This is the middle section of a servo actuator's body. It holds the stator and joins a front head to a rear bearing block. Datum: front butt face, z = 0, on the axis; y is up.

- 259 mm between butt faces, inside a 110 mm square.
- Both neighbours have spigots 99.92 mm in diameter and 9 mm long, with O-rings.
- Stator: 100.1 mm diameter, 76.2 mm long, front face at z = 133. End turns 96 mm across stand 16 mm out at each end. Torque 25 N·m; the body reaches 82 °C.
- Four M8 tie screws on a 91 mm square pass from head to block. They carry 14,679 N.
- Power connector on top at x = 22.5, z = 233: 16 mm hole, four M3 screws on a 19.8 mm square, IP65.
- An M4 earth screw inside, reached from the open rear end.
- An M10 × 1 vent plug, 8 mm long with a 14 mm head, that stays within the square, near z = 32.
- 600 a year.

The section is constant along most of its length, so it is a 6063 extrusion that brings the square, the bore and four 9 mm screw ways. Only the ends, seats and holes are machined.

The bore is 98 mm. It opens to 100 mm for 10 mm at the front and 126 mm at the rear, which leaves a 1 mm shoulder at z = 133 to locate the stator. The stator's 0.1 mm of shrink loses about 0.07 mm by 82 °C, because aluminium grows more than steel, so some grip remains. The wall over it is 5 mm at the flats.

The connector's M3 holes are blind and flat-bottomed. The thinnest floor is about 0.9 mm, so no screw opens a leak. The vent sits 28 mm below the axis, where the wall is 14.8 mm thick: enough to sink its head by 4.5 mm and still hold the thread. The earth screw uses the metal of a corner and leans 45°, so a straight key reaches it.

CAD program (FreeCAD, mm):

```python
"""Motor housing."""

import math
import FreeCAD as App
import Part
from FreeCAD import Vector

SEAL_LEAD_IN = 0.8
PITCH = {3: 0.5, 4: 0.7, 6: 1, 8: 1.25}
CLEARANCE = {3: 3.4, 4: 4.5, 6: 6.6, 8: 9}
FRAME = 110
CORNER_R = 9
HEAD_L = 38
HOUSING_L = 259
HOUSING_Y = HEAD_L
TIE_SQUARE = 91
HOUSING_BORE, STATOR_SEAT_D, STATOR_SEAT_L, HEAD_SEAT_L = 98, 100, 126, 10
EARTH_AT, EARTH_Y, EARTH_TILT = (44, -31), 274, 45  # in a corner of the bore, leaning so that a straight key reaches it from the open end
EARTH_SEAT_D = 13
EARTH_SEAT_SHIFT = 2
EARTH_TAP = 7.5
VENT_Y, VENT_BELOW, VENT_SINK_D, VENT_SINK, VENT_TAP = 70, 28, 15, 4.5, 17  # sunk in the left side, ahead of the stator
VENT_D = 10
CONNECTOR_X = 22.5
POWER_Y = 271
FLANGE_SCREWS = 19.8
CONNECTOR_TAP = 4.4  # blind and flat-bottomed, so that no screw passes the seal
CONNECTOR_HOLE = 16


def corners_of(wide, high, x=0, y=0):
    return [(x + u * wide / 2, y + v * high / 2) for u, v in ((1, 1), (-1, 1), (-1, -1), (1, -1))]


TIE_HOLES = corners_of(TIE_SQUARE, TIE_SQUARE)
POWER_AT = (CONNECTOR_X, POWER_Y - HOUSING_Y)  # x and z on the top of the motor housing
EARTH_SEAT = App.Placement(Vector(*EARTH_AT, EARTH_Y - HOUSING_Y), App.Rotation(Vector(0, 1, 0), -EARTH_TILT))  # in the motor housing, with z out of the seat
VENT_SEAT = Vector(FRAME / 2 - VENT_SINK, -VENT_BELOW, VENT_Y - HOUSING_Y)


def frame_body(hole_d, corner_r=CORNER_R):
    """The body's square, with its four corner holes."""
    body = Part.makeBox(FRAME, FRAME, HOUSING_L, Vector(-FRAME / 2, -FRAME / 2, 0))
    upright = [e for e in body.Edges if e.BoundBox.ZLength > HOUSING_L / 2]
    body = body.makeFillet(corner_r, upright)
    for x, y in TIE_HOLES:
        body = body.cut(Part.makeCylinder(hole_d / 2, HOUSING_L, Vector(x, y, 0)))
    return body


def drill_point(d):
    return d / 2 / math.tan(math.radians(59))


def drilled_depth(d, thread, pitch=None):
    """The full diameter of a tap drill goes two pitches past the thread."""
    return thread + 2 * (pitch or PITCH[d])


def tapped_hole(d, thread, pitch=None, flat=False):
    """A blind thread below z = 0, with the tap drill's hole under it."""
    core, depth = round(d - (pitch or PITCH[d]), 2), drilled_depth(d, thread, pitch)
    hole = Part.makeCylinder(d / 2, thread, Vector(0, 0, -thread))
    hole = hole.fuse(Part.makeCylinder(core / 2, depth - thread, Vector(0, 0, -depth)))
    if not flat:
        point = drill_point(core)
        hole = hole.fuse(Part.makeCone(0, core / 2, point, Vector(0, 0, -depth - point)))
    return hole.removeSplitter()


def on_top(points, y):
    return [App.Placement(Vector(x, y, z), App.Rotation(Vector(1, 0, 0), -90)) for x, z in points]


seat = HOUSING_L - STATOR_SEAT_L
housing = frame_body(CLEARANCE[8])

# the extruded bore, with a seat for the head's spigot and one for the stator and the block
seat_r = STATOR_SEAT_D / 2
bore = Part.makeCone(seat_r + SEAL_LEAD_IN, seat_r, SEAL_LEAD_IN)
bore = bore.multiFuse([
    Part.makeCylinder(seat_r, HEAD_SEAT_L - SEAL_LEAD_IN, Vector(0, 0, SEAL_LEAD_IN)),
    Part.makeCylinder(HOUSING_BORE / 2, seat - HEAD_SEAT_L, Vector(0, 0, HEAD_SEAT_L)),
    Part.makeCylinder(seat_r, STATOR_SEAT_L - SEAL_LEAD_IN, Vector(0, 0, seat)),
    Part.makeCone(seat_r, seat_r + SEAL_LEAD_IN, SEAL_LEAD_IN, Vector(0, 0, HOUSING_L - SEAL_LEAD_IN)),
]).removeSplitter()
housing = housing.cut(bore)

power_x, power_z = POWER_AT
housing = housing.cut(Part.makeCylinder(CONNECTOR_HOLE / 2, FRAME / 4, Vector(power_x, FRAME / 2, power_z), Vector(0, -1, 0)))
flange_hole = tapped_hole(3, CONNECTOR_TAP, flat=True)
for place in on_top(corners_of(FLANGE_SCREWS, FLANGE_SCREWS, *POWER_AT), FRAME / 2):
    housing = housing.cut(flange_hole.transformed(place.toMatrix()))

# the earth screw's thread and its spot face, both bare metal
housing = housing.cut(tapped_hole(4, EARTH_TAP).transformed(EARTH_SEAT.toMatrix()))
spot_face = Part.makeCylinder(EARTH_SEAT_D / 2, FRAME / 4, Vector(0, EARTH_SEAT_SHIFT, 0))
housing = housing.cut(spot_face.transformed(EARTH_SEAT.toMatrix()))

# the vent's port, M10 x 1 through the wall
housing = housing.cut(Part.makeCylinder(VENT_SINK_D / 2, VENT_SINK, VENT_SEAT, Vector(1, 0, 0)))
housing = housing.cut(Part.makeCylinder(VENT_D / 2, VENT_TAP, VENT_SEAT, Vector(-1, 0, 0)))

result = housing
Part.show(result)
```
